- Holds the suction motor of a floor robot's station against a bulkhead and lets its exhaust air out.
- Datum: the motor's axis, z = 0 on the bulkhead's rear face.
- Motor: 950 g, 230 V, 800 W. It is 100 mm across from z 4.2 to 46.2, then 70 mm across to z 100.2. It blows out round its shoulder and from the end of its tail.
- A rubber ring, 70 × 38 × 5 mm, lies at each end of the motor and must be squeezed to 4.2 mm. The rear one needs centring.
- Bulkhead: 2.9 mm tapping screws at (±31, ±52). Its air inlet is 680 mm².
- Room: 57 mm to either side of the axis, 110 mm behind the bulkhead.
- Near mains, so flame-retardant. 60,000 a year.

The motor should hang in rubber and touch nothing hard, so I make a stepped cup that clamps it only between its two rings. The inside is 104.4 mm deep: 96 mm of motor and twice 4.2 mm of squeezed ring. A low collar inside the end centres the rear ring by its 38 mm hole. It doesn't centre the motor on that ring, though: put in loose, the motor could be clamped 0.8 mm off and touch the cup at its shoulder. The ring is as wide as the tail, so it is glued to the tail's end, edges flush, before the motor goes in. The cup then stands mouth up while it is screwed to the bulkhead. Lying, the motor's front would sink about 1.4 mm and be clamped there, with its shoulder on the cup.

Flame-retardant PP in a plain two-plate injection mould suits the volume. Both steps of the cup narrow by about one degree towards the end, so it leaves the core without slides. The wall is 2.2 mm. Round the motor the gap is 1.6 mm at the mouth and 0.8 mm at the shoulder.

Air leaves through eight slots in the step, right behind the motor's shoulder. They open about 1,320 mm², nearly twice the inlet, so they hardly throttle the motor. Four more, inside the rear ring, let out what comes from the tail's end. Four flat ears, 2.5 mm thick, take the screws. They are too weak for rings of solid rubber. To squeeze 2,710 mm² of even a soft grade (E about 1.6 MPa) by 16% takes at least 700 N, or 175 N an ear, and several times that where dry faces keep the rubber from spreading. From the screw head's edge to the cup's wall is 4 mm, so the 10 × 2.5 mm ear bends at 67 MPa or more, and PP yields near 30. So I ask the rings' designer to make both of closed-cell sponge rubber, in the same size, that needs 0.015 to 0.03 MPa at this squeeze. That is at most about 80 N in all, and 8 MPa in the ears. Softer sponge would let the motor sag too far: at 0.015 MPa the two rings together yield sideways by 1 mm for about 40 N, so the motor's 9.3 N already take 0.2 mm of the 0.8 mm gap.

The part in CadQuery (millimetres):

```python
"""Motor housing."""

import math
import cadquery as cq

CLEAR = 3.3
SIDES = (1, -1)  # the screws lie on both sides of the axis
VAC_D, VAC_TAIL_D, VAC_LENGTH, VAC_RING = 100, 70, 96, 4.2  # VAC_RING: a 5 mm ring of sponge rubber, squeezed


def polar(r, angle):
    return r * math.cos(math.radians(angle)), r * math.sin(math.radians(angle))


def sector(r0, r1, a0, a1, start, height):
    middle = (a0 + a1) / 2
    return (
        cq.Workplane("XY", origin=(0, 0, start))
        .moveTo(*polar(r0, a0))
        .lineTo(*polar(r1, a0))
        .threePointArc(polar(r1, middle), polar(r1, a1))
        .lineTo(*polar(r0, a1))
        .threePointArc(polar(r0, middle), polar(r0, a0))
        .close()
        .extrude(height)
    )


def rims(*radii):
    """Picks the circular edges that have one of the radii."""
    return lambda e: e.geomType() == "CIRCLE" and any(abs(e.radius() - r) < 0.01 for r in radii)


wall, step, end = 2.2, VAC_RING + 47, VAC_LENGTH + 2 * VAC_RING
r, tail = VAC_D / 2 + 1.6, VAC_TAIL_D / 2 + 4
ears = [(x * 31, y * 52) for x in SIDES for y in SIDES]

profile = [
    (r, 0),
    (r + wall, 0),
    (r + wall - 0.9, step + wall),
    (tail + wall, step + wall),
    (tail + wall - 0.9, end + wall),
    (0, end + wall),
    (0, end),
    (tail - 0.9, end),
    (tail, step),
    (r - 0.9, step),
]
part = (
    cq.Workplane("XZ")
    .polyline(profile)
    .close()
    .revolve(360, (0, 0), (0, 1))
    .edges()
    .filter(rims(r + wall - 0.9, tail + wall - 0.9))
    .fillet(3)
    .edges()
    .filter(rims(r - 0.9, tail - 0.9))
    .fillet(1)
)

bore = cq.Workplane("XY").circle(r + 0.5).extrude(2.5)
for x, y in ears:
    ear = (
        cq.Workplane("XY")
        .center(x * 0.95, y * 0.95)
        .slot2D(math.hypot(x, y) * 0.1 + 10, 10, math.degrees(math.atan2(y, x)))
        .extrude(2.5)
        .cut(bore)
    )
    part = part.union(ear)
part = part.cut(cq.Workplane("XY").pushPoints(ears).circle(CLEAR / 2).extrude(2.5))

# centres the rear ring, which is glued to the motor's tail
part = part.union(cq.Workplane("XY", origin=(0, 0, end - 2.5)).circle(38.1 / 2).circle(35 / 2).extrude(2.5))

for a in range(0, 360, 45):
    part = part.cut(sector(tail + 4, r - 3, a + 4, a + 41, step, wall))
for a in range(0, 360, 90):
    part = part.cut(sector(5, 17, a + 10, a + 80, end, wall))

result = part
```
